Two gears of a servo turn on one fixed axle, one above the other, and this is the axle. Measure from the floor of the lower seat.

- Lower bronze bush: bore 2.02 mm before it is pressed in, from 0 to 1.8 mm.
- Upper bronze bush: bore 2.02 mm before it is pressed in, from 11.3 mm to its closed end at 13.1 mm.
- Lower gear: bore 2.05 mm, from 1.85 to 5.45 mm, up to 6,800 rpm.
- Upper gear: bore lapped to 2.02 mm H5, from 5.5 to 11.2 mm, up to 800 rpm.

At stall the upper gear presses on the axle with 92 N at 7.4 mm and 37 N at 10.2 mm, both the same way. Looseness here becomes free play at the servo's output. Once pressed in, both bushes are opened with a sizing pin until they clear the axle by 0.002 mm. The axle is dropped in from above through the lower gear, and must come out by hand for repair. It runs in grease; 1,200 a year.

Between the bush faces the axle spans 9.5 mm. The two loads bend it by about 236 N·mm, which on a 2.016 mm section is some 290 MPa. Hardened 420 stainless takes that easily, and its hard surface resists wear from the gears that turn on it.

The diameter matters most. I grind it to 2.016 mm h5, 0.004 mm under the upper gear's 2.02 mm bore. Within the limits of both, the gear has 0.004 to 0.012 mm of clearance: close enough to add little play, yet free to turn. Pressing closes the bushes' bores by about 0.01 mm, so the axle goes into them only after they are sized; with 0.002 mm of clearance there, it slides in and out by hand.

It stays a plain cylinder. The closed seats keep it in place, so it needs no head, groove or clip. At 12.9 mm long it has 0.2 mm of end play between the two floors and still reaches at least 1.6 mm into each bush. A 0.2 mm chamfer at both ends guides it through the gear and into the bushes, and means it cannot be fitted the wrong way round. It is turned, hardened and then ground.

The part in FreeCAD (millimetres):

```python
"""Centre pin, from its lower end up; as drawn, that end stands 0.1 above the floor of the lower seat.

The heights below are measured from the base of the servo's case, where that floor is at 22.0.
"""

import FreeCAD as App
import Part
from FreeCAD import Vector

deck_top = 23.6
edge_break = 0.2
ceiling_z = 33.5
pin_bore, pin_play, pin_end_play = 2.02, 0.004, 0.1
pin_d = pin_bore - pin_play
bush_l = 1.8
bush_proud = 0.2
bush_depth = bush_l - bush_proud
centre_pin_z = (deck_top - bush_depth + pin_end_play, ceiling_z + bush_depth - pin_end_play)
heights = centre_pin_z

pin = Part.makeCylinder(pin_d / 2, heights[1] - heights[0])
pin = pin.makeChamfer(edge_break, [e for e in pin.Edges if isinstance(e.Curve, Part.Circle)])

result = pin
Part.show(result)
```
